Design the arm that carries one motor of a small quadcopter. One spare must fit any corner, so 3,000 kits a year take 12,000.

Datum: the outer of two M3 root screws, x toward the motor. The inner screw is at x = -11.5 and the motor axis at x = 82.1. Two flat plates grip the root from above and below. The mirrored neighbour lies across the frame's centre line, which crosses the arm's axis at x = -18.7, 58.8 degrees from it; the roots may not cross that line.

The motor is 28 mm across, with four M3 screws on 16 to 19 mm circles and a shaft clip of up to 5.5 mm. The arm should meet a flat wall before the motor does. Thrust is 15 N upward; a crash pushes 150 N up or down at the motor. The root must fit its screws closely, as they alone aim the arm. Keep it light. Inside corners: 1 mm radius or more.

The crash gives 150 x 82.1 = 12,300 N·mm at the outer screw. I choose 4 mm carbon-epoxy laminate of 600 MPa, routed with the weave along the shank. The root is 14.5 mm wide; less the 3.05 mm hole, its section modulus is 30.5 mm³ and the nominal stress about 400 MPa. A 3 mm sheet would see about 715 MPa and break. Beyond the root the shank tapers to 11.5 mm, about the root's net width.

The arm is symmetric about its axis, so it fits every corner. Its root ends in a blunt point; on either side of the frame, one flank follows the centre line, 0.05 mm short of it.

The motor seat is a four-fingered star. Radial slots 3.2 mm wide cover both screw circles, and a 6.5 mm hole clears the clip. The two outer fingers reach 20.4 mm from the motor axis. Even against a wall square to the arm they stand 1.4 mm ahead of the motor.

CAD program (CadQuery, mm):

```python
"""Arm. Origin under the outer screw, x toward the motor. It is symmetric, so one piece serves all four corners."""

import math
import cadquery as cq

MOTOR_X, MOTOR_Y = 172.5 / 2, 147.5 / 2
POST_X, POST_Y = 32 / 2, 62.5 / 2  # the four arms' outer root screws, from the middle of the frame
ARM_ANGLE = math.degrees(math.atan2(MOTOR_Y - POST_Y, MOTOR_X - POST_X))
ARM_REACH = math.hypot(MOTOR_X - POST_X, MOTOR_Y - POST_Y)  # outer arm screw to motor axis
ARM_SCREW_PITCH = 11.5  # from the outer root screw to the inner one
ARM_T = 4
SCREW_HOLE = 3.2  # ISO 273 fine for M3
ARM_SCREW_HOLE = 3.05
LEAD_IN = 0.3
CORNER_R = 1  # the smallest corner; inside, it is the cutter's radius
SHANK_W, ROOT_W = 11.5, 14.5
TAPER_FROM, TAPER_TO, TAPER_R = 16, 25, 20
ROOT_GAP = 0.1  # between the left and right roots, 0.05 a side for the router
ROOT_TIP_R = 2
STAR_VALLEY, STAR_FLANK = 7.8, 10  # where the flanks of two fingers meet; their angle to the finger
PRONG_REACH, STUB_REACH, VALLEY_R = 20.4, 14.8, 3.5  # the long outer and the short inner fingers, from the motor axis
SHAFT_HOLE = 6.5
MOTOR_PATTERN = (16, 19)  # 2204 to 2306 motors, M3 at 16 x 16 or 16 x 19
MOTOR_SLOT_W = SCREW_HOLE


def sin(degrees):
    return math.sin(math.radians(degrees))


def tan(degrees):
    return math.tan(math.radians(degrees))


ARM_HOLES = [(0, 0), (-ARM_SCREW_PITCH, 0)]


def flip_y(corners):
    """The same corners across the x axis, in the order that continues the outline."""
    return [(x, -y, r) for x, y, r in reversed(corners)]


def nearest(x, y):
    """Selects the plate's upright edge that lies nearest to the point."""
    return cq.selectors.NearestToPointSelector((x, y, ARM_T / 2))


def outline(corners):
    """A plate through corners (x, y, radius), anticlockwise."""
    plate = cq.Workplane("XY").polyline([(x, y) for x, y, _ in corners]).close().extrude(ARM_T)
    for x, y, r in corners:
        if r > 0:
            plate = plate.edges("|Z").edges(nearest(x, y)).fillet(r)
    return plate


finger = STAR_VALLEY / 2 * (1 + 1 / tan(STAR_FLANK))
prong_r, stub_r = ((finger / sin(45) - reach) / (1 / sin(STAR_FLANK) - 1) for reach in (PRONG_REACH, STUB_REACH))
fingers = [(finger, finger, prong_r), (0, STAR_VALLEY, VALLEY_R), (-finger, finger, stub_r)]
star = outline([(STAR_VALLEY, 0, VALLEY_R), *fingers, (-STAR_VALLEY, 0, 0), *flip_y(fingers)])
# The root's point is cut along the frame's centre line, where it meets its neighbour
point = -(POST_X - ROOT_GAP / 2) / sin(90 - ARM_ANGLE)
side = [(ARM_REACH - STAR_VALLEY / 2, SHANK_W / 2, 0), (TAPER_TO, SHANK_W / 2, TAPER_R), (TAPER_FROM, ROOT_W / 2, TAPER_R),
        (point + ROOT_W / 2 * tan(ARM_ANGLE), ROOT_W / 2, CORNER_R)]
shank = outline([*side, (point, 0, ROOT_TIP_R), *flip_y(side)])
neck = ARM_REACH - STAR_VALLEY - stub_r

arm = (
    shank.union(star.translate((ARM_REACH, 0, 0)))
    .edges("|Z")
    .edges(nearest(neck, SHANK_W / 2) + nearest(neck, -SHANK_W / 2))
    .fillet(VALLEY_R)
)
arm = (
    arm.faces(">Z")
    .workplane(origin=(ARM_REACH, 0, 0))
    .circle(SHAFT_HOLE / 2)
    .cutThruAll()
)
arm = (
    arm.faces(">Z")
    .workplane(origin=(ARM_REACH, 0, 0))
    .polarArray(sum(MOTOR_PATTERN) / 4, 45, 360, 4)
    .slot2D((MOTOR_PATTERN[1] - MOTOR_PATTERN[0]) / 2 + MOTOR_SLOT_W, MOTOR_SLOT_W)
    .cutThruAll()
)
arm = (
    arm.faces("<Z")
    .workplane(origin=(0, 0, 0))
    .pushPoints(ARM_HOLES)
    .cskHole(ARM_SCREW_HOLE, ARM_SCREW_HOLE + 2 * LEAD_IN, 90)
)

result = arm
```
